- Anchors a wiring bundle inside a robot's link, beside a joint in which the bundle twists.
- Datum: an M2.5 thread in a machined flat of at least 14 mm diameter. The casting round the flat is rough and up to 1.5 mm higher.
- A cable tie must hold the bundle 11.5 mm above the flat, with its centre 2 mm to one side of the screw.
- The screw's head is 4.5 mm in diameter and is reached from above with a hexagon key.
- Load: up to 20 N sideways at the tie when the harness is pulled through.
- The tie must not slide off, and no edge may cut it.
- Inside a closed link, 5 to 40 °C, with no maintenance for ten years.
- 4,000 a year.

A small angle does the job: a foot under the screw and an upright for the tie. At 4,000 a year, a progressive die pierces, bends and parts it in one pass. It pierces the screw's hole after the bend, which starts only 1.65 mm from the hole's edge and would pull it out of round.

I take 1.5 mm stainless steel 304, which needs no coating on its cut edges. The upright is 8 mm wide. With 20 N at 11.5 mm, its foot sees 230 N mm over 3 mm³, or about 77 MPa, well below yield.

A 3 x 3 mm window leaves a bar 3 mm high at the top. The tie goes through the window and round the bar, so it cannot slip off. Its middle lies at 11.5 mm.

The foot reaches 3.5 mm to one side of the screw and 6 mm to the other. Its bend, 3 mm in outer radius, lifts the heel before it meets the rough edge of the flat. The upright's face stands 4.5 mm from the screw's axis, clear of its head. Tumbling rounds the edges for the tie.

The part in CadQuery (millimetres):

```python
"""Cable bracket."""

import cadquery as cq

CLEARANCE = {2: 2.4, 2.5: 2.7, 3: 3.4, 6: 6.6}
BRACKET_SHEET, BRACKET_WIDTH, BRACKET_HEIGHT = 1.5, 8, 13
BRACKET_TOE, BRACKET_HEEL = 3.5, 6
BRACKET_WINDOW = (3, 3)
BRACKET_BAR = 11.5  # height at which a tie holds the harness

t = BRACKET_SHEET
bracket = (
    cq.Workplane("YZ")
    .polyline([
        (-BRACKET_TOE, 0),
        (BRACKET_HEEL, 0),
        (BRACKET_HEEL, BRACKET_HEIGHT),
        (BRACKET_HEEL - t, BRACKET_HEIGHT),
        (BRACKET_HEEL - t, t),
        (-BRACKET_TOE, t),
    ])
    .close()
    .extrude(BRACKET_WIDTH / 2, both=True)
    .edges(cq.selectors.NearestToPointSelector((0, BRACKET_HEEL, 0)))
    .fillet(2 * t)
    .edges(cq.selectors.NearestToPointSelector((0, BRACKET_HEEL - t, t)))
    .fillet(t)
    .faces("<Z")
    .workplane(origin=(0, 0, 0))
    .hole(CLEARANCE[2.5], t)
)
window = (
    cq.Workplane("XY")
    .box(BRACKET_WINDOW[0], 4 * t, BRACKET_WINDOW[1])
    .translate((0, BRACKET_HEEL, BRACKET_BAR - BRACKET_WINDOW[1]))
)

result = bracket.cut(window)
```
